The surgeon's fingers work a three-position safety switch through this key: on at 3 mm of stroke, off again at 5 mm.

Heights count from the shelf that the switch stands on, and positions from the axis of its plunger. The plunger is 10 mm across and its top is at 10 mm. Round it, the switch's bezel is 19 mm across and 5 mm high. The switch stands in a well 20 mm along X and 25 mm along Y, with its roof at 12.3 mm. Through the roof goes a window with round ends, 9.6 mm along X and 22.6 mm along Y, centred at x = -5. The hand grip's outer surface is at about 17 mm.

The key must not fall out or jam when pressed off centre. It goes in from inside, before the switch. A clenched, gloved hand may press with 100 N. 200 a year.

At 200 a year a small shape with a stepped underside doesn't earn a mould, so the key is printed in PA12 powder and painted.

The part that fingers feel is an oval, 22 × 9 mm, with 0.3 mm of play all round in the window. It stands at 22.5 mm, about 5.5 mm proud, so it can travel the full 5 mm without sinking far into the grip. Its top edge is rounded by 2 mm.

Under it lies a plate 24.4 × 19.4 mm and 2.3 mm thick, which fills the height between plunger and roof. It is wider than the window, so the key stays captive. It also reaches across to the plunger, whose axis is 5 mm off the key's centre.

That offset would tilt the key along X, and a finger that presses near an end would tilt it along Y. Two legs, 2.5 mm long, lengthen its guide against both, since they and the plate fill the well with 0.3 mm of play on each side. They stand 20.4 mm apart and so pass the 19 mm bezel. 100 N on the plunger's 79 mm² is only 1.3 MPa.

Against tilt along X the window alone wouldn't do. Pressed in by 5 mm, the key has just 3.2 mm of straight side left in the window. 100 N at the edge of its flat top, about 3 mm outside the plunger's, would put 100 × 3 / 3.2 = 94 N on each side. At a friction of 0.3 that would hold back 56 N, which is too near to jamming for a safety switch. So the plate and legs reach across the well to x = 9.7 mm, where its wall guides them too. From the legs' ends to the top of the straight side the guide is 13 mm long at full stroke. Each side then takes 100 × 3 / 13 = 23 N, and friction holds back only 14 N.

CAD program (build123d, mm):

```python
"""Button."""

from functools import cache
from build123d import *

PRINT_PLAY = 0.3  # on each side of a sintered piece
BUTTON, BUTTON_X, BUTTON_TOP, BUTTON_EDGE = (22, 9), 56, 27.5, 2
BUTTON_REACH, BUTTON_LEG = 9.7, (2, 2.5)  # its plate and legs, past the switch's axis to the well's wall; thickness and length of a leg
SWITCH_AT = (61, 5, -26)  # middle of the enabling switch on its shelf
PLUNGER = (10, 10)
WELL = (20, 25)
WELL_HALF = 17.3
WELL_TOP = WELL_HALF - SWITCH_AT[1]


def button_outline(z, margin=0):
    with BuildSketch(Plane.XY.offset(z)) as outline:
        with Locations((BUTTON_X - SWITCH_AT[0], 0)):
            SlotOverall(BUTTON[0] + 2 * margin, BUTTON[1] + 2 * margin, rotation=90)
    return outline.sketch


@cache
def make_button():
    """The oval key. Its plate lies on the switch's plunger and keeps it in the grip; two legs keep it from tilting."""
    start, width = PRINT_PLAY - WELL[0] / 2, WELL[1] - 2 * PRINT_PLAY
    with BuildPart() as button:
        extrude(button_outline(WELL_TOP), amount=BUTTON_TOP - WELL_HALF)
        fillet(button.faces().sort_by(Axis.Z)[-1].edges(), BUTTON_EDGE)
        with BuildSketch(Plane.YZ.offset(start)):
            with Locations((0, PLUNGER[1] - BUTTON_LEG[1])):
                Rectangle(width, WELL_TOP - PLUNGER[1] + BUTTON_LEG[1], align=(Align.CENTER, Align.MIN))
                Rectangle(width - 2 * BUTTON_LEG[0], BUTTON_LEG[1], align=(Align.CENTER, Align.MIN), mode=Mode.SUBTRACT)
        extrude(amount=BUTTON_REACH - start)
    return button.part


result = make_button()
```
